This is the foot on which a suction pool cleaner stands and through which it draws dirt.

- Datum: foot axis at the floor, x forward.
- Frame above: a plate 3.3 mm thick, underside at 32 mm, about 122 long and 117 mm wide with cut corners, its front edge 63.5 mm ahead of the axis. It must go on by hand, without screws. The frame's inlet hangs to 23 mm above the floor and reaches 50 mm behind the axis.
- Floor disc: a flexible ring, 112.2 mm bore and 3.4 mm thick, underside at 8.2 mm. It turns endlessly around the foot and must stay on it.
- Flow: 5 m³/h with 7 mm grit; the inlet beyond has 855 mm², which the foot shouldn't throttle.
- It rubs on concrete or tiles, knocks against steps, and lives in chlorinated or salt water.
- 30,000 a year.

Rubbing and knocks call for a tough, soft material, and the snap fit needs stretch, so the pad is moulded in TPU, of an ether grade, since ester grades break down in water. Its lip overlaps the frame's plate by 2.5 mm and stretches about 4% to pass it.

Eight pads, 8 mm high, carry the cleaner. Seven slots of 16 mm and one of 44 mm at the rear, where the inlet looks, give just over 1,100 mm². A millimetre of wear takes a seventh of that.

The pads reach 59.5 mm radius and the skirt above them 55.5 mm, so the disc's ring drops into a track. A ramp on the pads spreads the ring as it goes on; side tabs and a front ledge at 12 mm keep it down.

The bumper is cored out to leave thin walls. Two slides, one to the front and one to the rear, form the outside above the pads and draw first, which frees the lip to stretch off its core.

The part in CadQuery (millimetres):

```python
"""Footpad."""

import math
import cadquery as cq

DRAFT = 0.75                            # degrees, on walls
BUMPER = [(-69, 28.5), (-28.5, 69), (27, 69), (56, 51.5)]
NOSE = [(50, 48.5), (72, 35)]
LIP = [(-56, 23), (-23, 56), (21, 56), (61, 32)]
GROOVE = [(-66, 27), (-27, 66), (26, 66), (52, 50), (52, 44), (69, 33.5)]  # cores the bumper out
GROOVE_RAMP, STOPS = 2, 8
BUMPER_Z, NOSE_Z, BUMPER_TOP = 26.5, 29, 38
CREASE_Z, CREASE = 30.5, 0.6            # the bumper's lower bead stands back from its crown
PLATE_Z, PLATE_T = 32, 3.3
PLATE_LAP = 2.5
LIP_LEAD = 15
SKIRT_R, SKIRT_WALL = 55.5, 2.6
SOLE_R, SOLE_H, SOLE_LEAD = 59.5, 8, 2.4  # the wear pads
SLOTS, SLOT_W, MAIN_SLOT_W = 8, 16, 44  # as high as the pads: 1100 mm2, against 855 in the throat
TAB_Y, TAB_W, TAB_T, TAB_Z = 67, 23, 3.2, 12
SPOUT_X, SPOUT_W, LEDGE_PITCH = 61, 56, 6
VENT_Y, VENT_W, VENT_Z, VENT_H = 42, 12, 14, 8


def both_sides(half):
    return [(x, -y) for x, y in half] + [(x, y) for x, y in half[::-1]]


def prism(half, radius, z, height, taper=0, grow=0):
    """A symmetrical outline with rounded corners, grown by so much and extruded from the height z."""
    wire = cq.Wire.makePolygon([cq.Vector(x, y, 0) for x, y in both_sides(half)], close=True)
    wire = wire.fillet2D(radius, wire.Vertices())
    if grow:
        wire = wire.offset2D(grow)[0]
    return (
        cq.Workplane("XY", origin=(0, 0, z))
        .placeSketch(cq.Sketch().face(wire))
        .extrude(height, taper=taper)
    )


def bumper(outline, z, under_r, inset=0):
    """A slab from the height z up to the crown, with rounded corners and edges."""
    return (
        prism(outline, 6, z, BUMPER_TOP - inset - z, grow=-inset)
        .faces(">Z").edges().fillet(4.5)
        .faces("<Z").edges().fillet(under_r)
    )


def footpad_room():
    """The mouth, the groove for the frame's plate, and the flared opening in the lip over it."""
    bore_r, floor, roof = SKIRT_R - SKIRT_WALL, BUMPER_Z + SKIRT_WALL, PLATE_Z + PLATE_T
    # The bumper is cored out round the skirt's rim, on which the plate lies. The ramp lets the lip ride off its core; the stops centre the plate
    rim = prism(GROOVE[:4] + [(GROOVE[3][0], 40), (30, 40)], 2.5, floor, PLATE_Z - floor).cut(
        cq.Workplane("XY").circle(SKIRT_R).extrude(BUMPER_TOP)
    )
    stops = (
        cq.Workplane("XY")
        .polarArray(SKIRT_R - 1, 0, 360, STOPS)
        .box(SKIRT_R, SKIRT_WALL, BUMPER_TOP, centered=(False, True, False))
    )
    groove = (
        prism(GROOVE, 2.5, PLATE_Z, PLATE_T)
        .faces(">Z").edges().chamfer(GROOVE_RAMP)
        .union(rim)
        .cut(stops)
    )
    return (
        cq.Workplane("XZ")
        .polyline([(0, 0), (bore_r + 0.8, 0), (bore_r, 0.8), (bore_r - 0.2, VENT_Z), (bore_r + 0.2, PLATE_Z), (0, PLATE_Z)])
        .close()
        .revolve(360, (0, 0, 0), (0, 1, 0))
        .union(prism([(34, SPOUT_W / 2 + 7), (SPOUT_X - SKIRT_WALL, SPOUT_W / 2 - 2)], 3, VENT_Z, PLATE_Z - VENT_Z, taper=-DRAFT))
        .union(groove)
        .union(prism(LIP, 2, PLATE_Z, PLATE_T, grow=PLATE_LAP))
        .union(prism(LIP, 2, roof, BUMPER_TOP - PLATE_Z, taper=-LIP_LEAD))
    )


def make_footpad():
    pad = (
        bumper(BUMPER, CREASE_Z, CREASE / 2)
        .union(bumper(BUMPER, BUMPER_Z, 2.5, CREASE))
        .union(bumper([(20, NOSE[0][1]), *NOSE], NOSE_Z, 3))
    )
    # The sole's ramp spreads the disc's ring, by 6%, until it drops into its track
    toe, ramp_top = (SOLE_R - SOLE_LEAD, 0), (SOLE_R - 0.1, 2 * SOLE_LEAD)
    profile = (
        cq.Sketch()
        .polygon([(0, 0), toe, ramp_top, (SOLE_R, SOLE_H), (SKIRT_R, SOLE_H), (SKIRT_R, PLATE_Z - 1), (0, PLATE_Z - 1), (0, 0)])
        .vertices(cq.selectors.NearestToPointSelector((*toe, 0))).fillet(0.8)
        .reset()
        .vertices(cq.selectors.NearestToPointSelector((*ramp_top, 0))).fillet(3)
        .reset()
    )
    pad = pad.union(cq.Workplane("XZ").placeSketch(profile).revolve(360, (0, 0, 0), (0, 1, 0)))
    # The flat front with its two ledges, and a tab at each side; the tabs and the lower ledge keep the disc in its track
    pad = pad.union(prism([(40, SPOUT_W / 2 + 8), (SPOUT_X, SPOUT_W / 2)], 3, TAB_Z, PLATE_Z - 1 - TAB_Z))
    for z in (TAB_Z, TAB_Z + LEDGE_PITCH):
        pad = pad.union(prism([(42, SPOUT_W / 2 + 8), (SPOUT_X + 2.5, SPOUT_W / 2 + 1.5)], 3, z, 2))
    tab_h = BUMPER_Z + 2.5 - TAB_Z
    tab = prism([(-TAB_W / 2, TAB_T / 2 - 0.2), (0, TAB_T / 2 + 0.2), (TAB_W / 2, TAB_T / 2 - 0.2)], 1, TAB_Z, tab_h)
    rib = (
        cq.Workplane("XY", origin=(0, 0, TAB_Z))
        .box(SKIRT_WALL, 2 * TAB_Y + 1.4, tab_h, centered=(True, True, False))
        .edges("|Z").fillet(1.1)
    )
    tabs = (
        rib
        .union(tab.translate((0, TAB_Y - TAB_T / 2, 0)))
        .union(tab.translate((0, TAB_T / 2 - TAB_Y, 0)))
    )
    pad = pad.union(tabs).cut(footpad_room())
    # Side openings
    vent = (
        cq.Workplane("YZ", origin=(20, VENT_Y, VENT_Z + VENT_H / 2 + 0.5))
        .placeSketch(cq.Sketch().rect(VENT_W, VENT_H).vertices().fillet(1))
        .extrude(40, taper=-DRAFT)
    )
    pad = pad.cut(vent).cut(vent.mirror("XZ"))
    # Flow slots between the wear pads; the widest is at the rear, where the throat looks
    lean = SOLE_H / math.tan(math.radians(78))
    for k in range(SLOTS):
        half = (SLOT_W if k else MAIN_SLOT_W) / 2
        slot = (
            cq.Workplane("YZ", origin=(40, 0, 0))
            .polyline([(-half, 0), (half, 0), (half - lean, SOLE_H), (lean - half, SOLE_H)])
            .close()
            .extrude(SOLE_R)
        )
        pad = pad.cut(slot.rotate((0, 0, 0), (0, 0, 1), 180 + 360 * k / SLOTS))
    return pad


result = make_footpad()
```
